A payload frame on the long carriage is positioned against a bracket before it is screwed down. This is the bracket's main piece; two ribs and a locating block are already drawn.

It stands between two raised pads 110 mm apart along the track. M10 threads in the deck lie in a row, 35 mm from the first pad, at 50 mm left and 12 and 52 mm right of the pads' centre line. The block, 80 mm wide, 76 mm long and 50 mm high, sits on this piece centred 32 mm right, uses the right-hand two threads and begins 5 mm from the first pad. Its underside must be 10 mm above the deck, so that its tongue clears the pads. The ribs are 12 mm thick, 86 mm long and 50 mm high, centred 72 and 28 mm left. Under full braking the frame may lean on the bracket with 2.9 kN, 50 mm above the deck. Twenty a year.

The foot's thickness is settled by the block, which has to sit 10 mm above the deck. I take 10 mm S235 for the whole piece, laser-cut and folded into an angle.

The upright would carry the load even without its ribs: 2.9 kN at 40 mm above the foot is 116 N m, which in a section 160 mm wide and 10 mm thick gives about 44 MPa. The ribs keep it from flexing and hold the angle square.

The foot is 100 mm long, which leaves 5 mm to the pad at either end. The upright is 62 mm high and ends 2 mm above the ribs, which stand on the foot. At 160 mm, the width takes both ribs and the block side by side. The inner bend radius is 12 mm and ends 2 mm short of the block, so the block lies flat. Three 11 mm holes, 70 mm from the upright's outer face, match the deck. They are drilled in a jig after the ribs are welded in, so welding cannot shift them.

The model, in OpenSCAD:

```openscad
// Locating angle.

$fn = 96;

CLEAR_M10 = 11;  // ISO 273
SIDES = [-1, 1];
ANGLE_W = 160;
ANGLE_H = 62;
ANGLE_FOOT = 100;
ANGLE_T = 10;
ANGLE_R = 12;
ANGLE_RIB_X = [-72, -28];
KEY_X = 32;
KEY_HOLES = [for (s = SIDES) [s * 20, 30]];
ANGLE_HOLES = [
    for (x = [(ANGLE_RIB_X[0] + ANGLE_RIB_X[1]) / 2, for (p = KEY_HOLES) KEY_X + p[0]])
        [x, KEY_HOLES[0][1] - ANGLE_FOOT]
];
EPS = 0.01;

function arc(c, r, from, to, steps = $fn / 4) = [
    for (i = [0 : steps])
        let (a = from + (to - from) * i / steps)
            c + r * [cos(a), sin(a)]
];

module drilled(d, depth) {
    translate([0, 0, -depth - EPS])
        cylinder(d = d, h = depth + 2 * EPS);
}

// A bent angle with its outer corner at the origin; the foot runs along -x, the other leg along +y.
module angle_section(foot, height, t, r) {
    bend = [-(r + t), r + t];
    polygon(concat(
        [[-foot, 0]],
        arc(bend, r + t, -90, 0),
        [[0, height], [-t, height]],
        arc(bend, r, 0, -90),
        [[-foot, t]]
    ));
}

difference() {
    rotate([90, 0, 90])
        linear_extrude(height = ANGLE_W, center = true)
            angle_section(ANGLE_FOOT, ANGLE_H, ANGLE_T, ANGLE_R);
    for (p = ANGLE_HOLES)
        translate([p[0], p[1], ANGLE_T])
            drilled(CLEAR_M10, ANGLE_T);
}
```
